Needed: the lower, black panel of a fold-down door on an indoor robot. A charging socket sits behind it under a rubber flap. x runs from the door's middle, y from the robot's centre plane, z from the floor.

- Frame face at y = 220, with 4.2 mm thread-forming screws at (x, z) = (±88, 165) and (±88, 80).
- Fixed skirts begin at x = ±109.6. Their skin is at y = 246.5 down to z = 100, then leans in to 229.5 at z = 46, where it ends.
- The upper panel's inner face is at y = 247.2, its lower edge at z = 181; close the joint from behind.
- Flap, centred at (0.6, 143): 74.4 x 34.4 x 2.5 mm, to lie flush. Its 56 x 26 mm collar (R 6), centred at (0, 143), snaps through a 2.5 mm wall, as do two 4 mm pegs at x = 33.5, 11 mm above and below centre.
- Socket front at y = 234.
- Dripping water; 800 a year.

The flap sets the difficult part of this panel: it needs a flush pocket and, behind it, a wall of exactly 2.5 mm. Injection moulding in black ABS forms both in one shot, with the pull along y.

The general wall is 2.8 mm. A 2.5 mm deep pocket would cut almost through it, so the wall steps inward there. The pocket is 76 x 36 mm, which leaves a gap for a fingernail at the end away from the pegs. The step's root has a 1.4 mm radius. The port and the two peg holes go straight through along the pull.

The top edge runs up to z = 186, 5 mm above the upper panel's lower edge, and stays 0.7 mm behind that panel. Water running down the outside has to climb to get in. At 216.8 mm long, the panel keeps 1.2 mm seams.

Four cored, gusseted bosses reach the frame, so no screw shows outside.

The model, in build123d:

```python
"""Door skirt, drawn on the robot's -y side: its outside faces -y, and the brief's y values are negative here."""

import math
from build123d import *

HALF_W = 250
WALL, LEG_DRAFT, DRAFT = 2.8, 1.1, 1.5  # moulded covers
INSIDE_R = WALL / 2
SEAM_X, SEAM_GAP = 109, 1.2
WAIST_Z = 181
SKIRT_STEP, SKIRT_LAP = 3.5, 5
KNEE_Z, HEM_Z, HEM_LEAN = 100, 46, 17
FLAP_Z, FLAP_W, FLAP_H, FLAP_T = 143, 76, 36, 2.5
PORT_W, PORT_H = 56, 26  # opening behind the flap
ANCHORS, ANCHOR_D = ((33.5, -11), (33.5, 11)), 4  # barbed pegs at the end on which the flap bends open
BOSS_D, BOSS_PILOT = 8, 3.3  # for 4.2 thread-forming screws
DOOR_SKIRT_BOSSES = ((-88, 165), (88, 165), (-88, 80), (88, 80))  # x, z
DOOR_Y = 220
UP = (Align.CENTER, Align.CENTER, Align.MIN)


def tan(degrees):
    return math.tan(math.radians(degrees))


def outline(points):
    """A face through corners (u, v) or (u, v, radius)."""
    with BuildSketch() as sketch:
        with BuildLine():
            Polyline(*[p[:2] for p in points], close=True)
        make_face()
        for u, v, radius in (p for p in points if len(p) == 3):
            fillet(sketch.vertices().sort_by_distance((u, v, 0))[0], radius)
    return sketch.sketch


def prism(points, plane, length):
    with BuildPart() as body:
        with BuildSketch(plane):
            add(outline(points))
        extrude(amount=length, dir=plane.z_dir)
    return body.part


def block(x0, x1, y0, y1, z0, z1):
    return Solid.make_box(x1 - x0, y1 - y0, z1 - z0, Plane((x0, y0, z0)))


def drafted(plane, width, height, radius, length, draft=DRAFT):
    """A rounded rectangle on the plane that grows by the draft along its normal."""
    with BuildPart() as body:
        for at in (0, length):
            with BuildSketch(plane.offset(at)):
                RectangleRounded(width + 2 * at * tan(draft), height + 2 * at * tan(draft), radius + at * tan(draft))
        loft(ruled=True)
    return body.part


def skirt_rows(depth):
    return [(depth + 2 * HEM_LEAN, 2 * HEM_Z - KNEE_Z + depth / 6), (depth, KNEE_Z + depth / 6), (depth, WAIST_Z + 50)]


def side_body(rows, step=0):
    """The solid inside the skin along a door."""
    skin = [(inset + step - HALF_W, z) for inset, z in rows]
    return prism([*skin, (-150, rows[-1][1]), (-150, rows[0][1])], Plane.YZ.offset(-150), 300)


def door_plane(x, y, z):
    return Plane((x, -y, z), x_dir=(1, 0, 0), z_dir=(0, -1, 0))


def flap_recess(more=0):
    return drafted(door_plane(0, HALF_W - SKIRT_STEP - FLAP_T - more, FLAP_Z), FLAP_W + 2 * more, FLAP_H + 2 * more, 3 + more, 8)


def port_opening():
    return drafted(door_plane(0, HALF_W - SKIRT_STEP - 2 * FLAP_T, FLAP_Z), PORT_W, PORT_H, 6, 4, 0)


def anchor_holes():
    return [Solid.make_cylinder(ANCHOR_D / 2, 4, door_plane(x, HALF_W - SKIRT_STEP - 2 * FLAP_T, FLAP_Z + z)) for x, z in ANCHORS]


def screw_bosses(planes, room):
    """Cored bosses with four gussets, from the planes that they are screwed to out to the wall round the room."""
    bosses = []
    for plane in planes:
        reach = max((point - plane.origin).dot(plane.z_dir) for point, _ in room.find_intersection_points(Axis(plane.origin, plane.z_dir)))
        with BuildPart() as boss:
            with Locations(plane):
                Cone(BOSS_D / 2, BOSS_D / 2 + (reach + 5) * tan(LEG_DRAFT), reach + 5, align=UP)
            for turn in (0, 90):
                with BuildSketch(plane.offset(3)):
                    Rectangle(BOSS_D - 1, 1.2, rotation=turn)
                with BuildSketch(plane.offset(reach + 4)):
                    Rectangle(2 * BOSS_D, 1.8, rotation=turn)
                loft(ruled=True)
            add(room, mode=Mode.INTERSECT)
            with Locations(plane):
                Cone(BOSS_PILOT / 2, BOSS_PILOT / 2 - reach * tan(0.55), reach - 1, align=UP, mode=Mode.SUBTRACT)
        bosses.append(boss.part)
    return bosses


def collar_root(shell, axis, at):
    """The edges round the largest thing that stands on the wall which crosses the axis there."""
    walls = shell.faces().filter_by_position(axis, at - 0.1, at + 0.1)
    return max((wire for wall in walls for wire in wall.inner_wires()), key=lambda wire: wire.length).edges()


half, room = SEAM_X - SEAM_GAP / 2, side_body(skirt_rows(WALL - 1), SKIRT_STEP)
with BuildPart() as skirt:
    add(side_body(skirt_rows(0), SKIRT_STEP))
    add(block(-half, half, -300, 0, HEM_Z, WAIST_Z + SKIRT_LAP), mode=Mode.INTERSECT)
    add(side_body(skirt_rows(WALL), SKIRT_STEP), mode=Mode.SUBTRACT)
    add(screw_bosses([door_plane(x, DOOR_Y, z) for x, z in DOOR_SKIRT_BOSSES], room))
    add(flap_recess(FLAP_T) & room)
    fillet(collar_root(skirt.part, Axis.Y, SKIRT_STEP + WALL - HALF_W), INSIDE_R)
    add([flap_recess(), port_opening(), *anchor_holes()], mode=Mode.SUBTRACT)

result = skirt.part
```
